A placing head has up to twelve nozzles on a drum, and one motor turns them all through a gear on the drum's axis. We need that gear, 1,800 a year. Heights are from the drum's shoulder, 24 wide, that it rests on. It runs free on the drum's hard-anodised journal, 19.97 thick, below another gear's face at 62. The motor's pinion, 24 teeth of module 0.5, stands 24 from the axis, at 51 to 59. Each nozzle's gear, 18 teeth, stands 22.5 from the axis, at 32 to 37, and goes down 25 with its nozzle while in mesh. These gears are split and sprung against play. The torque peaks at 0.85 N m, and the speed against the drum at 500 rpm. Springs round the nozzles' spindles leave a radius of 19.2 free. The head works indoors, at 15 to 30 °C.

Both centre distances ask for the same gear: 2 x 24 / 0.5 - 24 = 72 teeth, and 2 x 22.5 / 0.5 - 18 = 72. Its tips reach a radius of 18.5, which is 0.7 inside the springs. The nozzle gears slide down to 32 - 25 = 7 and the pinion reaches up to 59, so the teeth run straight through, 60 long. The 20 mm bore rubs on the journal at π x 20 x 500 / 60 = 520 mm/s. I therefore take CuSn12 bronze, which runs there without a bush, turned from bar and hobbed. A hub 21 wide and 1.9 high keeps the teeth 2 mm from the gear above and leaves 0.1 of end play. At peak a tooth takes 0.85 / 0.018 = 47 N. If only half the split pinion carries, that is 47 / (4 x 0.5 x 0.4) = 59 N/mm², with a form factor of 0.4.

The part in CadQuery (millimetres):

```python
"""Sun gear."""

import math
import cadquery as cq

GEAR_MODULE = 0.5
SUN_TEETH = 72
DRUM_JOURNAL = 20
SUN_Z = (97, 157)
INDEX_GEAR_Z = 159
GEAR_HUB = 21
BACKLASH = 0.01


def polar(radius, angle):
    return radius * math.cos(math.radians(angle)), radius * math.sin(math.radians(angle))


def toothed(teeth):
    """A spur gear's section, 20 degree involute, with a tooth on +X."""
    pitch = GEAR_MODULE * teeth / 2
    base, root, tip = pitch * math.cos(math.radians(20)), pitch - 1.25 * GEAR_MODULE, pitch + GEAR_MODULE
    involute = lambda r: math.sqrt((r / base) ** 2 - 1) - math.acos(base / r)
    flank = [
        (r, math.degrees((math.pi * GEAR_MODULE / 2 - BACKLASH) / (2 * pitch) + involute(pitch) - involute(r)))
        for r in (root, pitch, tip)
    ]
    section = cq.Workplane("XY").moveTo(*polar(root, -flank[0][1]))
    for k in range(teeth):
        middle = 360 * k / teeth
        rise = [polar(r, middle - half) for r, half in flank]
        fall = [polar(r, middle + half) for r, half in flank]
        if k:
            section = section.lineTo(*rise[0])
        section = (
            section.threePointArc(rise[1], rise[2])
            .lineTo(*fall[2])
            .threePointArc(fall[1], fall[0])
        )
    return section.close()


teeth = SUN_TEETH
face = SUN_Z[1] - SUN_Z[0]
hub = INDEX_GEAR_Z - SUN_Z[1] - 0.1

result = (
    toothed(teeth)
    .extrude(face)
    .union(cq.Workplane("XY", origin=(0, 0, face)).circle(GEAR_HUB / 2).extrude(hub))
    .faces("<Z")
    .workplane(origin=(0, 0, 0))
    .hole(DRUM_JOURNAL)
)
```
